- Link between the shoulder and elbow joints of a robot arm.
- Datum: the middle of its length. The two joint housings' end faces lie at ±138.5 mm.
- Each housing's neck is 110 mm outside, made up to 114 by a rubber band over its screws, and has a bore of 96, 13 deep. It has a 6 mm slot for a key and eight countersunk holes for radial M4 screws, 45° apart and the first 22.5° from the slot, 6.65 mm from the face. Both slots lie on one line along the arm.
- Power and signal cables pass inside; the threader needs an 80 mm way.
- A lamp cable is strapped on outside near the middle, and should stand out as little as possible.
- Bending or twisting up to 204 N m.
- Wiped and splashed.
- 50 a year.

At 50 a year I turn this from thick 6061-T6 tube in two chuckings; a casting would need its own pattern and the same machining. The outside curves from 114 mm at the necks to 95 at the waist, where the lamp cable lies. The bore is a straight 84 mm. At the waist 5.5 mm of wall remain, and 204 N m make 204,000 / 32,700 = 6 MPa. The tube is stiff rather than light, at about 2 kg.

The ends decide the strength. Each has a spigot of 95.98 mm, 12.7 long, which stops 0.3 short of the neck's floor so that the shoulder seats first. The threads lie 6.5 mm from the shoulder, 0.15 less than the neck's countersinks from its face, so that the screws draw the two together. Twisting goes through these eight M4 screws, which must be tight: 204 / (8 × 0.048) = 530 N each. The 6 mm key pin only clocks the tube. Alone it would take 204 / 0.048 = 4,250 N, or 118 MPa on average on the spigot's 6 mm wall; but it stands out 6 mm, which tips it and makes 118 × (1 + 6 × 6 / 6) = 830 MPa at the hole's edge, where 6061-T6 yields at about 275. In bending, the most loaded of the eight M4 screws takes 4 × 204 / (8 × 0.096) = 1,060 N. Threads and pin holes are made in a jig that keeps both pins in line.

The part in CadQuery (millimetres):

```python
"""Upper arm tube. A waisted tube with a spigot at each end."""

import cadquery as cq

NECK_FIT = 0.02  # off the spigot between two links
LEAD = 0.5  # lead-in chamfer
UPPER_ARM = 429

# the large joint
SIDE = 76  # to the outlet's face
NECK = 114  # outlet, outside
GRIP = 13
SPIGOT = 96
M, N = 4, 8  # screws: thread and number, of the neck
KEY = 6  # pin that clocks a spigot in its neck: diameter
SCREW_Z = GRIP / 2  # radial screws, behind the neck's face

UPPER_WAIST = 95
TUBE_WALL = 3.5
UPPER_TUBE = UPPER_ARM - 2 * SIDE


def radial_hole(d, z, angle):
    """A drill from the tube's axis out through one side of the spigot."""
    drill = cq.Workplane("YZ", origin=(0, 0, z)).circle(d / 2).extrude(SPIGOT / 2 + 0.5)
    return drill.rotate((0, 0, 0), (0, 0, 1), angle)


neck_angles = [360 * (k + 0.5) / N for k in range(N)]

half = UPPER_TUBE / 2
bore = min(SPIGOT - 2 * M - 4, UPPER_WAIST - 2 * TUBE_WALL) / 2
spigot, end = (SPIGOT - NECK_FIT) / 2, half + GRIP - 0.3

tube = (
    cq.Workplane("XZ")
    .moveTo(NECK / 2, -half)
    .threePointArc((UPPER_WAIST / 2, 0), (NECK / 2, half))
    .lineTo(spigot, half)
    .lineTo(spigot, end - 1)
    .lineTo(spigot - 1, end)
    .lineTo(bore + LEAD, end)
    .lineTo(bore, end - LEAD)
    .lineTo(bore, LEAD - end)
    .lineTo(bore + LEAD, -end)
    .lineTo(spigot - 1, -end)
    .lineTo(spigot, 1 - end)
    .lineTo(spigot, -half)
    .close()
    .revolve(360, (0, 0), (0, 1))
)

for way in (-1, 1):
    z = way * (half + SCREW_Z)
    for angle in neck_angles:
        tube = tube.cut(radial_hole(M, z, angle))  # Threads stand at the major diameter.
    tube = tube.cut(radial_hole(KEY, z, 0))

result = tube
```
